240 stiffeners a year, please, for the angle brackets that hang a housing on the robot's side. Each bracket has three, 34 mm apart, the middle one on its centreline.

The bracket is folded from 3 mm aluminium 5052, with a 3 mm radius inside the bend. Take the inner corner as zero. The upright leg is 115 mm high, the level leg 83 mm long. M5 button heads, 9.5 mm across, lie on the centreline at 105 mm up and at 74 mm out; others sit halfway between the stiffeners. A key must reach them all.

The load is someone leaning on the housing: 400 N on two brackets, at the end of the level leg. The brackets are in plain view, outdoors.

The stiffener is a flat triangle, so it is laser cut from 6 mm plate. It is the same 5052 as the bracket, and is welded into it.

Its legs are 97 mm up and 67 mm out. That stops 3 mm short of the upper screw head on the centreline and 2 mm short of the outer one, so the middle stiffener can be the same part as its neighbours. A 4 mm chamfer at the inner corner clears the bracket's bend, and both legs bear flat. The two tips end in 2 mm flats instead of sharp points.

The root is lightly loaded. Each stiffener takes 400 / 6 = 67 N at 83 mm, or 5.6 N m. At the root, 97 mm deep and 6 mm thick, that is under 1 MPa. Even 60 mm out, where it is 12 mm deep, the remaining 23 mm of lever make only about 10 MPa. A slot, 42 × 6 mm, runs parallel to the sloping edge.

CAD program (CadQuery, mm):

```python
"""Bracket rib."""

import cadquery as cq

RIB_T = 6

rib = (
    cq.Workplane("XY")
    .polyline([(4, 0), (67, 0), (67, 2), (2, 97), (0, 97), (0, 4)])
    .close()
    .moveTo(22, 36)
    .slot2D(42, 6, -55)
    .extrude(RIB_T)
)

result = rib
```
